In an injection mould's ejection side, this plate lies on the ejector plate and traps the heads of the moving pieces between the two. Positions are in mm from the middle.

- Spacers stand 244 apart, at y=±122. The plates are 450 long and slide between them without touching.
- Guide bushes, 34.98 mm with 40×6 collars, stand at (110,-10), (-190,-10), (-40,70) and (-40,-90). They locate the plate.
- Return pins, 19.96 mm with 25×8 heads, stand at (±199,±86). Another plate guides them.
- Fixed 70 mm supports pass at (-110,-7) and (15,3).
- 16 mm screw heads pass at (60,55), (60,-75), (-140,55) and (-140,-75).
- M10 screws come up from the ejector plate at (±212,±106), reaching 16 mm in.
- Limit blocks sit on top at (±100,±86), each on an M6 screw reaching 12 mm in, and together press down with up to 50 kN when they stop the stroke.

One per mould, 100 moulds a year.

Pushing loads pass straight through to the ejector plate below, so C45 plate serves. It is milled, drilled and bored.

At 240 mm wide it clears each spacer by 2 mm. The 25 mm thickness takes the deepest recess, 8.1 mm for the pin heads, and leaves about 17 mm above it. It also gives the M10 screws their full 16 mm of thread, 1.6 diameters.

Both kinds of head recess open downwards and are 0.1 mm deeper than the heads, so the pieces are held but not pinched. They are also 1 mm wider.

The bush bores are 35 mm and close-fitting, because the bushes locate the plate. The return pins pass through 21 mm holes, so that they follow the bores that guide them and do not bind. The supports get 74 mm holes, 2 mm clear all round.

CAD program (build123d, mm):

```python
"""Retainer plate."""

from build123d import *

LENGTH = 450
EDGE = 1.5
PACK_W = 240
PACK_T = 25
PACK_EDGE = 1
END = LENGTH / 2
FLOAT = 0.1
G_QUARTER = 13.16  # ISO 228 G1/4
PITCH = {6: 1, 8: 1.25, 10: 1.5, 12: 1.75, 16: 2, 20: 2.5, G_QUARTER: 1.337}


def four(x, y):
    return [(x, y), (-x, y), (-x, -y), (x, -y)]


HEAD_H = 8
INSERT_X = -40
INSERT_Y = -10
INSERT_L = 250
INSERT_W = 180
INSERT_R = 25
INSERT_SCREWS = [(INSERT_X + x, INSERT_Y + y) for x, y in four(INSERT_L / 2 - INSERT_R, INSERT_W / 2 - INSERT_R)]
ACCESS_D = 18  # the core's screws and their key pass through the bottom plate and the ejector pack
RETURNS = four(199, 86)
PIN_HEAD = 25
RETURN_CLEAR = 21
PACK_SCREWS, PACK_SCREW = four(212, 106), (10, 30)  # these and the limit screws are set with threadlocker
EJECTOR_GUIDES = [(INSERT_X + x, INSERT_Y + y) for x, y in ((150, 0), (0, 80), (-150, 0), (0, -80))]  # centred on the core
SLEEVE_D = 35
SLEEVE_COLLAR = 40
SLEEVE_COLLAR_H = 6
SUPPORTS = [(-110, -7), (15, 3)]
SUPPORT_CLEAR = 74
LIMITS = four(100, 86)
LIMIT_SCREW = (6, 16)
ROOM = 1  # added to a head's diameter for its recess
PACK_PLAN = four(END, PACK_W / 2)
DOWN = (Align.CENTER, Align.CENTER, Align.MAX)


def above(points, z):
    return Locations(*[Pos(x, y, z) for x, y in points])


def below(points, z=0):
    return Locations(*[Pos(x, y, z) * Rot(X=180) for x, y in points])


def core_d(size):
    return round(size - PITCH[size], 1)


def mouth_d(size):
    return 14 if size == G_QUARTER else round(1.2 * size, 1)


def tapped(size, depth=None, run_out=3):
    """A countersunk thread at the current places: through, or blind and drilled run_out pitches deeper."""
    CounterSinkHole(size / 2, mouth_d(size) / 2, depth, 90)
    if depth:
        sunk(core_d(size), depth + run_out * PITCH[size])


def sunk(d, depth):
    Cylinder(d / 2, depth, align=DOWN, mode=Mode.SUBTRACT)


def rims(part, *levels):
    return [edge for level in levels for edge in part.edges().group_by(Axis.Z)[level]]


def plate(plan, thickness, edge=EDGE):
    with BuildPart() as part:
        with BuildSketch() as outline:
            Polygon(*[corner[:2] for corner in plan], align=None)
            for x, y, radius in (corner for corner in plan if len(corner) == 3):
                fillet(outline.vertices().sort_by_distance((x, y, 0))[0], radius)
        extrude(amount=thickness)
        chamfer(rims(part, 0, -1), edge)
    return part.part


def pack_plate():
    with BuildPart() as part:
        add(plate(PACK_PLAN, PACK_T, PACK_EDGE))
        with below(EJECTOR_GUIDES):
            sunk(SLEEVE_D, PACK_T)
        with below(SUPPORTS):
            sunk(SUPPORT_CLEAR, PACK_T)
        with below(INSERT_SCREWS):
            sunk(ACCESS_D, PACK_T)
    return part.part


with BuildPart() as part:
    add(pack_plate())
    with below(EJECTOR_GUIDES):
        sunk(SLEEVE_COLLAR + ROOM, SLEEVE_COLLAR_H + FLOAT)
    with below(RETURNS):
        sunk(RETURN_CLEAR, PACK_T)
        sunk(PIN_HEAD + ROOM, HEAD_H + FLOAT)
    with above(PACK_SCREWS, PACK_T):
        tapped(PACK_SCREW[0])
    with above(LIMITS, PACK_T):
        tapped(LIMIT_SCREW[0])

result = part.part
```
